We need the beam that carries one rotor of a spraying drone. Measure from its inner end. A clamping socket, bore 30.1 mm, grips the first 45 mm; a motor mount, bore 30 mm, grips from 440 to 500 mm. The motor's axis stands at 472 mm and must stay upright, so 3 mm dowels from above lock both ends, at 33 and 492 mm. Inside lies a speed controller, 100 x 22 x 13 mm, whose heat must get out; its carrier is drawn up by M3 screws at 446 and 457 mm. Power leads share the bore. Peak thrust is 117 N upward. Water that gets in must drain at the socket, which is slit below. The yearly quantity is 600.

The two bores call for a 30 mm tube; wall and material are mine to choose. Carbon would be lighter, but it insulates the controller and costs more. Drawn 6061 carries the heat away along its wall and only needs sawing, drilling and anodising.

The bending is worst at the socket's mouth, 427 mm from the motor: 50 N m. With a 1.5 mm wall the section modulus is 912 mm³, so the stress is 55 MPa, and the rotor rises about 3 mm. The bore stays at 27 mm, and the controller's diagonal is 25.6 mm.

The tube is 500 mm long and ends flush with the mount. All holes are drilled in one jig, because the line between the two 3.1 mm dowel holes sets the motor upright. The inner one goes on through the lower wall and drains the tube into the socket's slit. It pierces the most stressed top and bottom of the tube only 12 mm inside the socket's mouth, so its edge can see up to three times the plain tube's 55 MPa, or 165 MPa. The tube must therefore be of T6 temper, which yields at 240 MPa and leaves a factor of 1.45. The two 3.4 mm screw holes pierce only the top, under the mount, where bending is small.

The model, in build123d:

```python
"""Arm tube. Both dowel holes lie on one line. The root's goes on through the lower wall, and drains the arm by the socket's slit."""

import math
from build123d import *

def sin(angle):
    return math.sin(math.radians(angle))


def cos(angle):
    return math.cos(math.radians(angle))


CLEARANCE = {2.5: 2.9, 3: 3.4, 4: 4.5, 5: 5.5}
ROOT_R = 185
MOTOR_R = 660
ARM_D = 30
ARM_WALL = 1.5
ARM_LENGTH = 500
SOCKET_FLOOR = 3
DOWEL_X, DOWEL_D = 36, 3
MOUNT_DOWEL_X = 20  # keeps the rotor's axis upright
BRIDGE_SCREWS = (-26, -15)
CROSS_HOLE = 3.2
X = Vector(1, 0, 0)
Z = Vector(0, 0, 1)
ON_BASE = (Align.CENTER, Align.CENTER, Align.MIN)


def rod(start, way, d, length, mode=Mode.ADD):
    with Locations(Plane(start, z_dir=way)):
        Cylinder(d / 2, length, align=ON_BASE, mode=mode)


def bore(start, way, d, depth):
    rod(start, way, d, depth, Mode.SUBTRACT)


def tube(d, wall, length, cross=()):
    """A tube along x from the origin; cross: (x, angle from +y about x) of its bolt holes."""
    with BuildPart() as piece:
        rod((0, 0, 0), X, d, length)
        bore((0, 0, 0), X, d - 2 * wall, length)
        for x, angle in cross:
            way = Vector(0, cos(angle), sin(angle))
            bore(X * x + way * d, -way, CROSS_HOLE, 2 * d)
    return piece.part


MOUNT_AT = MOTOR_R - ROOT_R - SOCKET_FLOOR

with BuildPart() as piece:
    add(tube(ARM_D, ARM_WALL, ARM_LENGTH))
    bore((DOWEL_X - SOCKET_FLOOR, 0, -ARM_D), Z, DOWEL_D + 0.1, 2 * ARM_D)
    bore((MOUNT_AT + MOUNT_DOWEL_X, 0, 0), Z, DOWEL_D + 0.1, ARM_D)
    for x in BRIDGE_SCREWS:
        bore((MOUNT_AT + x, 0, 0), Z, CLEARANCE[3], ARM_D)

result = piece.part
```
